A motor whose shaft is a ball screw hangs on this part, which stands on the slide's base and takes the full thrust. Datum: the middle of the foot, at the motor face; y points away from the motor.
- Base: flat, 35 mm wide. Two M4 screws rise 6.3 mm above it at x = ±12.5, y = 7.
- Rail: 15 x 10 mm, passing under the part along y. Its +x flank is ground and is the reference for the screw's direction.
- Motor: 35 mm square, axis at z = 27. Pilot 21.96 mm across and 11.5 mm long; four M3 screws on a 26 mm square reach 7.5 mm past the face.
- Zero sensor on the -x side: two M2 screws at y = 6, z = 23 and 31, reaching 3.5 mm in.
- The carriage's M3 screw heads, on a 21 mm circle round the axis, must stop at y = 14.
- Thrust up to 565 N either way. 1,500 a year.

Screw and rail must run parallel, so motor face, pilot seat, foot and rail notch are milled in one set-up, from 6061-T6 flat bar. The notch is 15.12 mm wide. Its 0.12 mm of play lets the part be pressed to the rail's +x flank before it is tightened. Reliefs of 4 mm clear the notch's corners.

The 22 mm pilot seat goes right through the 14 mm thickness, with a 0.4 mm lead-in. The stop heads therefore land with their outer parts on the face round it. The motor's screws get 9 mm of M3 thread, 1.5 mm more than they reach.

Thrust tips the bracket about its edge, 7 mm from the foot screws: 565 x 27 / 7 = 2.2 kN, or 1.1 kN for each M4. Their threads are 7.5 mm deep. The sensor's M2 threads are 4.8 mm deep and end short of the pilot seat.

The part in build123d (millimetres):

```python
"""Motor bracket."""

import math
from build123d import *

WIDTH = 35  # base, bracket and motor
BASE_T = 8
AXIS_Z = 35  # screw axis above the underside of the slide's base, which is BASE_T thick
BRACKET_T = 14
EDGE = 0.3  # chamfer on milled edges
LEAD_IN = 0.4  # chamfer at the mouth of a seat
PITCH = {2: 0.4, 3: 0.5, 4: 0.7}
TAP_DRILL = {2: 1.6, 3: 2.5, 4: 3.3}
BRACKET_FOOT = (12.5, BRACKET_T / 2)  # x, y of its two M4 screws from below
FOOT_THREAD = 7.5
RAIL_W, RAIL_H = 15, 10
NOTCH_PLAY = 0.12
NOTCH_W, NOTCH_H = RAIL_W + NOTCH_PLAY, RAIL_H + 0.4
AXIS_H = AXIS_Z - BASE_T
BRACKET_H = AXIS_H + WIDTH / 2
BRACKET_R = 2
BRACKET_RELIEF = 4  # drilled corners of the notch
TIE_THREAD = 9  # the motor's tie screws end in the bracket
SIDE_THREAD = 4.8  # M2 holes for the sensor
MOTOR_HOLES = 26  # M3 on a square
PILOT_D = 22
SENSOR_Y = 6
SENSOR_HOLES = 8


def drilled_depth(size, thread):
    """A blind hole is drilled past its thread, for the tap's lead."""
    return thread + 1.6 * PITCH[size]


def tapped_hole(size, thread):
    """A blind tapped hole down from z = 0, ending in the drill's point."""
    r, core, deep = size / 2, TAP_DRILL[size] / 2, drilled_depth(size, thread)
    with BuildPart(mode=Mode.PRIVATE) as hole:
        with BuildSketch(Plane.XZ):
            Polygon((0, 0), (0, -deep - 0.6 * core), (core, -deep), (core, -thread), (r, -thread), (r, 0), align=None)
        revolve(axis=Axis.Z)
    return hole.part


def side_plane(x, y, z):
    """The side face at x, looking outward; its first axis runs along the rail."""
    return Plane((x, y, z), x_dir=(0, 1, 0), z_dir=(math.copysign(1, x), 0, 0))


def rail_notch(relief):
    """The notch over the rail, with a drilled relief in each corner."""
    with BuildSketch(mode=Mode.PRIVATE) as notch:
        Rectangle(NOTCH_W, NOTCH_H, align=(Align.CENTER, Align.MIN))
        with Locations((-NOTCH_W / 2, NOTCH_H), (NOTCH_W / 2, NOTCH_H)):
            Circle(relief / 2)
    return notch.sketch


def bracket_outline():
    with BuildSketch(mode=Mode.PRIVATE) as outline:
        Rectangle(WIDTH, BRACKET_H, align=(Align.CENTER, Align.MIN))
        fillet(outline.vertices().group_by(Axis.Y)[-1], BRACKET_R)
    return outline.sketch


with BuildPart() as bracket:
    with BuildSketch(Plane.XZ):
        add(bracket_outline())
    extrude(amount=-BRACKET_T)
    chamfer([e for e in bracket.edges().filter_by(Plane.XZ) if e.center().Z > 0], EDGE)
    with BuildSketch(Plane.XZ):
        add(rail_notch(BRACKET_RELIEF))
    extrude(amount=-BRACKET_T, mode=Mode.SUBTRACT)
    with Locations(Location((0, 0, AXIS_H), (90, 0, 0))):  # H7 seat of the NEMA 14 pilot
        CounterSinkHole(PILOT_D / 2, PILOT_D / 2 + LEAD_IN, counter_sink_angle=90)
        with GridLocations(MOTOR_HOLES, MOTOR_HOLES, 2, 2):
            add(tapped_hole(3, TIE_THREAD), mode=Mode.SUBTRACT)
    with Locations([Location((side * BRACKET_FOOT[0], BRACKET_FOOT[1], 0), (180, 0, 0)) for side in (-1, 1)]):
        add(tapped_hole(4, FOOT_THREAD), mode=Mode.SUBTRACT)
    with Locations(side_plane(-WIDTH / 2, SENSOR_Y, AXIS_H)):
        with GridLocations(1, SENSOR_HOLES, 1, 2):
            add(tapped_hole(2, SIDE_THREAD), mode=Mode.SUBTRACT)

result = bracket.part
```
